The dust bin of a robot vacuum lifts straight up out of a bay; measure from its front face and the bay's floor. The bay is 159.7 mm wide at its floor and opens upward by 0.6 degree a side. Its rear wall, 84.1 mm back, is an arc of about 138 mm radius, and its front corners are cut off from 60 mm to 80 mm half width over 37 mm of depth. Foam gaskets in front seal an inlet 68 mm wide from 3.4 to 17.5 mm height, and an outlet of the same width from 34 to 41.3 mm. A lid lies at 44.6 mm and clips on by a tab each side, 47.5 mm back. Each tab has a window 7 mm wide from 26.9 to 31.5 mm height, and runs in a groove of the bay's side wall, 13 mm wide and out to 82 mm half width. A filter frame rests at 31 mm, its basket hanging to 21 mm. The inlet's flap has a 3 mm pin, 79 mm long, 5 mm back at 21.5 mm height. It must hold 0.2 litre below the frame, show its filling and survive knocks on a waste bin's edge. Make 100,000 a year.

The owner should see the filling and may knock the bin hard, so I mould it in smoked PC with 2 mm walls and floor. It follows the bay's outline and narrows downward by 0.6 degree. That is draft for the mould, and it lets the bin drop in freely and seat only at the end. Below the frame it holds about 10,500 mm² × 29 mm less 40 ml for the basket, about 0.26 litre.

- **Front:** two windows match the gaskets. The lower edge is bevelled, so it slides past the foam instead of tearing it.
- **Frame:** six upright ribs along the walls end at 31 mm and carry it.
- **Flap:** its pin drops into slots open at the top. A post beside each takes a washer-head screw that keeps the pin down.
- **Lid:** a nose on each side stands 1.3 mm proud, sloped above and flat below, so the tab snaps on and holds.

Slides form the windows and noses. Everything else pulls up or down.

CAD program (CadQuery, mm):

```python
"""Bin. A nose on each side catches the lid's tabs, and the washer heads of two screws keep the flap's pin in its slots.

The front face is at x = 54 and the bay's floor at z = 29; x runs to the rear and z up.
"""

import math
import cadquery as cq

SIDES = LEFT, RIGHT = (-1, 1)
FAR = 200  # beyond everything
DEEP_DRAFT = 0.6
WALL = 2.4
INNER_WALL = 2.0
SMALL_PILOT = 1.75
SMALL_BOSS = 5.2
SMALL_PILOT_DEPTH = 7.3
HEIGHT = 76.0
ROOF_Z = HEIGHT - WALL
FLOOR_Z1 = 29.0
INLET_Z0 = 32.4
INLET_Z1 = 46.5
PORT_HALF = 34.0
OUTLET_Z0 = 63.0
OUTLET_Z1 = 70.3
BIN_X, BIN_RADIUS, BIN_HALF, BIN_CHAMFER = 54.0, 138.5, 80.0, (60.0, 91.0)
SHELF_Z = 60.0
FLAP_AT = (59.0, 50.5)
FLAP_PIN = 3.0
FLAP_HALF = 36.5
FLAP_SCREW, FLAP_SCREW_Z = (63.0, 39.7), FLAP_AT[1] + FLAP_PIN / 2 + 0.2
TAB_X = 101.5
NOSE_Z = 56.0
NOSE_WIDE = 6.0
NOSE_PROUD = 1.1
SEAL_SEAT = 4.8


def both(*points):
    """Each point on the left and on the right."""
    return [(x, side * y) for x, y in points for side in SIDES]


def level(z):
    return cq.Workplane("XY", origin=(0, 0, z))


def bin_plan():
    """The bin's outline at its rim."""
    rear_x = math.sqrt(BIN_RADIUS**2 - BIN_HALF**2)
    plan = (
        level(ROOF_Z)
        .moveTo(BIN_X, -BIN_CHAMFER[0])
        .lineTo(BIN_CHAMFER[1], -BIN_HALF)
        .lineTo(rear_x, -BIN_HALF)
        .threePointArc((BIN_RADIUS, 0), (rear_x, BIN_HALF))
        .lineTo(BIN_CHAMFER[1], BIN_HALF)
        .lineTo(BIN_X, BIN_CHAMFER[0])
        .close()
        .val()
    )
    return level(ROOF_Z).add(plan.fillet2D(6, plan.Vertices())).toPending()


floor, face = FLOOR_Z1 + INNER_WALL, BIN_HALF - 0.6

tub = bin_plan().extrude(FLOOR_Z1 - ROOF_Z, taper=DEEP_DRAFT)
tub = tub.cut(bin_plan().offset2D(-INNER_WALL).extrude(floor - ROOF_Z, taper=DEEP_DRAFT))

# ribs
reach = SEAL_SEAT + 2.5
front_ribs = (
    level(floor)
    .pushPoints(both((BIN_X + (reach + 1.5) / 2, 50.0)))
    .rect(reach - 1.5, 1.8)
    .extrude(SHELF_Z - floor, taper=DEEP_DRAFT)
)
side_ribs = (
    level(floor)
    .pushPoints(both((TAB_X, BIN_HALF - (reach + 1.2) / 2)))
    .rect(1.8, reach - 1.2)
    .extrude(SHELF_Z - floor, taper=DEEP_DRAFT)
)
rear_ribs = (
    level(floor)
    .polarArray(BIN_RADIUS - (reach + 1.4) / 2, -15, 30, 2)
    .rect(reach - 1.4, 1.8)
    .extrude(SHELF_Z - floor, taper=DEEP_DRAFT)
)
tub = tub.union(front_ribs).union(side_ribs).union(rear_ribs)

# the flap's bearings and screw bosses
bearing_x0, bearing_x1 = BIN_X + 1.5, FLAP_AT[0] + 3.6
bearings = (
    level(floor)
    .pushPoints(both(((bearing_x0 + bearing_x1) / 2, FLAP_HALF + 1.4)))
    .rect(bearing_x1 - bearing_x0, 2.2)
    .extrude(FLAP_SCREW_Z - floor, taper=DEEP_DRAFT)
)
bosses = (
    level(floor)
    .pushPoints(both(FLAP_SCREW))
    .circle((SMALL_BOSS + 0.4) / 2)
    .extrude(FLAP_SCREW_Z - floor, taper=DEEP_DRAFT)
)
tub = tub.union(bearings).union(bosses)

# cored holes for tapping screws, with a lead-in
pilot_z1 = FLAP_SCREW_Z - SMALL_PILOT_DEPTH
taper = SMALL_PILOT_DEPTH * math.tan(math.radians(DEEP_DRAFT))
pilot = (
    cq.Workplane("XZ")
    .polyline([
        (0, FLAP_SCREW_Z),
        (SMALL_PILOT / 2 + 0.3, FLAP_SCREW_Z),
        (SMALL_PILOT / 2, FLAP_SCREW_Z - 0.3),
        (SMALL_PILOT / 2 - taper, pilot_z1),
        (0, pilot_z1),
    ])
    .close()
    .revolve(360, (0, 0, 0), (0, 1, 0))
)
for x, y in both(FLAP_SCREW):
    tub = tub.cut(pilot.translate((x, y, 0)))
cores = (
    level(FLOOR_Z1)
    .pushPoints(both(FLAP_SCREW))
    .circle(2.8 / 2)
    .extrude(pilot_z1 - 1.8 - FLOOR_Z1, taper=DEEP_DRAFT)
)
tub = tub.cut(cores)

nose = (
    cq.Workplane("YZ", origin=(TAB_X, 0, 0))
    .polyline([
        (face, NOSE_Z),
        (BIN_HALF + NOSE_PROUD, NOSE_Z),
        (BIN_HALF + NOSE_PROUD, NOSE_Z + 0.6),
        (face, NOSE_Z + 4.6),
    ])
    .close()
    .extrude(NOSE_WIDE / 2, both=True)
)
tub = tub.union(nose).union(nose.mirror("XZ"))

pin_slot = (
    cq.Workplane("XZ")
    .center(FLAP_AT[0], (FLAP_AT[1] + SHELF_Z) / 2)
    .slot2D(SHELF_Z - FLAP_AT[1] + FLAP_PIN + 0.3, FLAP_PIN + 0.3, 90)
    .extrude(FLAP_HALF + 4, both=True)
)
tub = tub.cut(pin_slot)

for z0, z1 in ((INLET_Z0, INLET_Z1), (OUTLET_Z0, OUTLET_Z1)):
    port = (
        cq.Workplane("XY")
        .box(3.3, 2 * PORT_HALF, z1 - z0)
        .edges("|X")
        .fillet(2)
        .translate((BIN_X - 0.5 + 3.3 / 2, 0, (z0 + z1) / 2))
    )
    tub = tub.cut(port)

lead_in = (
    cq.Workplane("XZ")
    .polyline([(BIN_X, FLOOR_Z1), (BIN_X + 1.5, FLOOR_Z1), (BIN_X, FLOOR_Z1 + 1.8)])
    .close()
    .extrude(FAR, both=True)
)  # past the gaskets
tub = tub.cut(lead_in)

result = tub
```
